A robot's forearm rolls on a reducer whose hollow input shaft is driven by a toothed belt, and this is the pulley on that shaft. The shaft is 25 mm across, with 14 mm of free length from its end to a collar and a flat 0.5 mm deep along it; cables pass through its middle. The belt is 6 mm wide with 3 mm GT pitch and 47 teeth, runs from a flanged 18-tooth pulley 28.7 mm away, and has to halve the speed; it can only be put on from the shaft's end, with the motor in place but slack. Turning reaches 2,700 rpm, and the torque at the shaft peaks at 0.8 N m. One per robot makes 1,000 a year.

Halving the speed of an 18-tooth pulley takes 36 teeth, which makes the rim 33.6 mm across. Over a 25 mm shaft that leaves about 3 mm of metal under the tooth gaps, enough for 0.8 N m.

The rim has no flanges, so the belt slides on from the shaft's end; the flanges of the motor pulley keep it in line. At 7 mm the toothed face is 1 mm wider than the belt.

A hub of another 7 mm fills the free length of shaft. It has two M3 set screws at right angles. One bears on the flat and carries the torque, 0.8 / 0.012 = 67 N, and the other takes up the play. They sit beside the teeth, as a thread through the toothed rim would cut into the belt's path.

The blank is turned from 6061-T6, with the bore in the same chucking as the rim. The teeth are then milled to form.

The part in CadQuery (millimetres):

```python
"""J4 pulley."""

import math
import cadquery as cq

LEAD_IN = 0.4
PITCH, BELT_WIDTH, TEETH = 3, 6, 36
CORD_DEPTH = 0.38
GAP_RADIUS, GAP_DEPTH, GAP_MOUTH, GAP_TIP = 0.9, 1.17, 2.4, 0.25  # 3GT groove, with rounded tips
FACE_MARGIN = 1  # by which a plain pulley is wider than its belt
SHAFT = 25
PULLEY_HUB, HUB_WALL = 7, 4
SET_SCREW = 3


def polar(radius, angle, centre=(0, 0)):
    return centre[0] + radius * math.cos(math.radians(angle)), centre[1] + radius * math.sin(math.radians(angle))


def pulley_d(pitch, teeth):
    return round(pitch * teeth / math.pi - 2 * CORD_DEPTH, 2)


def toothed(rim, count):
    """The arcs of a timing pulley's outline: a tip, a groove and a tip for each gap."""
    tip_at, groove_at = rim - GAP_TIP, rim - GAP_DEPTH + GAP_RADIUS
    lip = math.degrees(GAP_MOUTH / 2 / tip_at)
    u, v = polar(tip_at, lip)
    flank = math.degrees(math.atan2(v, groove_at - u) - math.acos((GAP_TIP + GAP_RADIUS) / math.hypot(groove_at - u, v)))
    half = 180 / count
    form = [
        (tip_at, -lip, GAP_TIP, -half, flank),
        (groove_at, 0, -GAP_RADIUS, flank, -flank),
        (tip_at, lip, GAP_TIP, -flank, half),
    ]
    arcs = []
    for k in range(count):
        turn = 360 * k / count
        for at, angle, radius, start, end in form:
            centre = polar(at, turn + angle)
            arcs.append([polar(radius, turn + a, centre) for a in (start, (start + end) / 2, end)])
    return arcs


r = SHAFT / 2
hub = r + HUB_WALL
rim = pulley_d(PITCH, TEETH) / 2
width = BELT_WIDTH + FACE_MARGIN
height = width + PULLEY_HUB

pulley = (
    cq.Workplane("XZ")
    .polyline([
        (rim, 0),
        (rim, width),
        (hub, width),
        (hub, height - LEAD_IN),
        (hub - LEAD_IN, height),
        (r + LEAD_IN, height),
        (r, height - LEAD_IN),
        (r, LEAD_IN),
        (r + LEAD_IN, 0),
    ])
    .close()
    .revolve(360, (0, 0), (0, 1))
)

# teeth
arcs = toothed(rim, TEETH)
gaps = cq.Workplane("XY").circle(rim + 1).moveTo(*arcs[-1][2])
for start, middle, end in arcs:
    gaps = gaps.lineTo(*start).threePointArc(middle, end)
pulley = pulley.cut(gaps.close().extrude(width + 0.1))

# set screws, towards +X and -Y
for plane in ("YZ", "XZ"):
    screw = cq.Workplane(plane, origin=(0, 0, width + PULLEY_HUB / 2)).circle(SET_SCREW / 2).extrude(hub + 1)
    pulley = pulley.cut(screw)

result = pulley
```
